Each shell of a demolition grapple ends in a replaceable cutting edge. The part to design joins that edge to the shell. Datum: the edge's tip, on the joint face between edge and part; heights run up from the tip.

- Cutting edge: 800 mm long, 130 mm high, held by five M20 countersunk screws (ISO 10642) 65 mm up, at 175 mm pitch. Their heads lie on the shell's inside, flush.
- Shell skin: 12 mm thick, starting 155 mm up, its outer face 10 mm inside the joint face.
- Side plates: inner faces 760 mm apart.
- Closing force: 46 kN at the tip.
- When the shells meet, the plane between them passes through the tip and slopes inward and up, at 66° to the joint face. With the edge worn by 12 mm, the shells must still meet edge to edge.
- Abrasive rubble. 300 a year.

Worn edges set the lower end. The blade starts 20 mm above the tip, and its inner corner is cut back by 12 mm at 45°. With a square corner the blades would touch after 9 mm of wear; with the bevel they clear until 14 mm.

The blade is 450 HB plate, 25 mm thick and 760 mm long, laser-cut and fitted between the side plates. The thickness takes a countersink of 41 mm for the screw heads and leaves more than 15 mm of plate under them, so rubble slides over flush heads.

The upper end reaches the skin at 155 mm. Its outer corner has a 10 mm bevel that runs down to the skin's outer face, giving the weld a smooth step. Plate this hard is preheated before welding.

The part in CadQuery (millimetres):

```python
"""Fixed blade. It lies along X with the joint face on z = 0; Y runs up from the edge's tip and Z out of the shell."""

import cadquery as cq

WIDTH = 800
SIDE_T = 20
BLADE_T, BLADE_FROM, BLADE_TO, BLADE_BEVEL, BLADE_LIP = 25, 20, 155, 10, 12  # the lip is the cut at the lower inner corner, with which the edges still meet when worn by 14
EDGE_H = 130
EDGE_BOLTS, EDGE_BOLT_STEP, EDGE_BOLT_UP, EDGE_BOLT = 5, 175, EDGE_H / 2, (20, 50)  # a worn edge is turned over
EDGE_HEAD_D = 41
CLEARANCE = {10: 11, 12: 13.5, 16: 17.5, 20: 22}  # ISO 273
SKIN_W = WIDTH - 2 * SIDE_T
EDGE_BOLT_PLACES = [(k - (EDGE_BOLTS - 1) / 2) * EDGE_BOLT_STEP for k in range(EDGE_BOLTS)]
BLADE_SECTION = [(BLADE_FROM, 0), (BLADE_FROM, BLADE_LIP - BLADE_T), (BLADE_FROM + BLADE_LIP, -BLADE_T), (BLADE_TO, -BLADE_T), (BLADE_TO, -BLADE_BEVEL), (BLADE_TO - BLADE_BEVEL, 0)]

blade = (
    cq.Workplane("YZ")
    .polyline(BLADE_SECTION)
    .close()
    .extrude(SKIN_W / 2, both=True)
    .faces("<Z")
    .workplane(origin=(0, EDGE_BOLT_UP, -BLADE_T))
    .pushPoints([(x, 0) for x in EDGE_BOLT_PLACES])
    .cskHole(CLEARANCE[EDGE_BOLT[0]], EDGE_HEAD_D, 90)
)

result = blade
```
